The squeegee arm of a floor scrubbing robot swings on a vertical 15 mm shaft in two 6002 ball bearings, whose facing inner rings must be held 31 mm apart while an M12 nut clamps the stack with up to 10 kN. The spacer between them may touch only the inner rings, which are 20.4 mm across, and it turns with the shaft inside a fixed housing bore of 28 mm. It sits just above the chassis plate, shut in between the two bearings; the lower one faces the water and detergent that splash under the chassis, and some may creep past it. 2,000 are needed a year.

The nut's force has to pass from one inner ring to the other without going through the balls, so this is a plain tube exactly 31 mm long.

An outside diameter of 20 mm stays just within the inner rings and leaves 4 mm all round to the housing. It is also a stock bar size. The 15.5 mm bore slides over the shaft with 0.5 mm of play; the shaft locates the bearings, so the sleeve need not fit closely.

The 0.3 mm chamfers reduce each end face to 19.4 mm across. That leaves 107 mm², and 10 kN gives 94 MPa, which stainless 303 carries. This grade resists what creeps past the lower bearing and cuts freely on a lathe. Turning suits the one thing that matters here: two end faces square to the bore, since a slanted face would tilt the rings.

CAD program (build123d, mm):

```python
"""Pivot sleeve."""

import math
from build123d import *

def sin(angle):
    return math.sin(math.radians(angle))


def tan(angle):
    return math.tan(math.radians(angle))


def outline(points, radius=0):
    """A closed sketch through (u, v) or (u, v, corner radius)."""
    corners, edges = [], []
    for k, point in enumerate(points):
        before, here, after = (Vector(p[0], p[1]) for p in (points[k - 1], point, points[(k + 1) % len(points)]))
        r, a, b = point[2] if len(point) > 2 else radius, (before - here).normalized(), (after - here).normalized()
        half = a.get_angle(b) / 2
        cut = r / tan(half) if r else 0
        corners.append((here + a * cut, here + (a + b).normalized() * (r / sin(half) - r) if r else None, here + b * cut))
    for k, (start, middle, stop) in enumerate(corners):
        if middle is not None:
            edges.append(Edge.make_three_point_arc(start, middle, stop))
        if (corners[(k + 1) % len(corners)][0] - stop).length > 1e-6:
            edges.append(Edge.make_line(stop, corners[(k + 1) % len(corners)][0]))
    face = Face(Wire(edges))
    return face if face.normal_at().Z > 0 else -face


def turned(profile):
    """The (radius, z) profile revolved about z."""
    return Solid.revolve(Plane.XZ * outline(profile), 360, Axis.Z)


PIVOT_SLEEVE = [(7.75, 9), (9.7, 9), (10, 9.3), (10, 39.7), (9.7, 40), (7.75, 40)]  # it carries the nut's clamp past the balls

with BuildPart() as sleeve:
    add(turned(PIVOT_SLEEVE))

result = sleeve.part
```
